Cooling water for a turning wafer table goes up and comes back through one hollow conductor with a 10 mm bore. Your part keeps the two streams apart: feed inside it, return around it.

Measure from the table's underside. At the top, a stainless boss has a 6 mm hole that starts at +7 mm; the feed channel opens out of it at +9.5 mm. At the bottom, a rotary union that stands still has a 6.1 mm throat from -574 to -579 mm, with the feed chamber below and the return chamber above. The part turns in that throat at 10 rpm. A small leak from feed to return does no harm there.

Flow is 3 l/min, and the supply may reach 4 bar. Pressure is short, because the cathodes lie in the same circuit. We need 25 a year.

Both ends ask for 6 mm outside, so what remains to choose is the wall. Thin is better, since pressure is short. With 0.5 mm the bore is 5 mm, and 3 l/min run at 50,000 mm³/s / 19.6 mm² = 2.55 m/s. A 1 mm wall would leave 4 mm and about triple the friction loss, as (5/4)^5 = 3. The return has 50 mm² around the tube and runs at 1 m/s.

Strength doesn't call for more: 4 bar give 0.4 MPa x 2.5 / 0.5 = 2 MPa.

Stock tube of 304 has this size, resists the water and can be brazed into the stainless boss. It only needs sawing, to 588.5 mm, and deburring, as a burr would rub in the throat. The upper end then stops level with the channel's mouth and leaves it open. The lower end fills the whole 5 mm of the throat, with 0.05 mm of running clearance all round.

CAD program (build123d, mm):

```python
"""Table feed tube, drawn upward from its lower end at z = 0, which lies 579 below the table's underside.

TABLE_TOP, TABLE_Z and FEED_TUBE_Z are heights over the floor; FEED_TUBE_TOP counts from the table's underside.
"""

from functools import cache
from build123d import *

UP = Rot(0, 0, 0)
CENTRE = [(0, 0)]
CUT = Mode.SUBTRACT
TABLE_TOP = 1123
TABLE_T = 16
TABLE_LID_T = 4
TABLE_Z = TABLE_TOP - TABLE_T - TABLE_LID_T
FEED_TUBE_D = 6
FEED_TUBE_TOP = 9.5
FEED_TUBE_Z = 524


def start_plane(axis, a, b):
    """Where a feature from a to b along the axis starts. Its u and v are the two other coordinates, in the order x, y, z."""
    return Plane.XZ.offset(-max(a, b)) if axis == "Y" else {"X": Plane.YZ, "Z": Plane.XY}[axis].offset(min(a, b))


def rod(d, a, b, at=CENTRE, axis="Z", mode=Mode.ADD, place=UP):
    with Locations(*[place * start_plane(axis, a, b).location * Pos(*spot) for spot in at]):
        Cylinder(d / 2, abs(b - a), align=(Align.CENTER, Align.CENTER, Align.MIN), mode=mode)


def bore(d, a, b, at=CENTRE, axis="Z", place=UP):
    rod(d, a, b, at, axis, CUT, place)


@cache
def make_round(d, length, inside=0):
    """A plain pin, disc, bush or ring."""
    with BuildPart() as piece:
        rod(d, 0, length)
        if inside:
            bore(inside, 0, length)
    return piece.part


result = make_round(FEED_TUBE_D, TABLE_Z + FEED_TUBE_TOP - FEED_TUBE_Z, FEED_TUBE_D - 1)
```
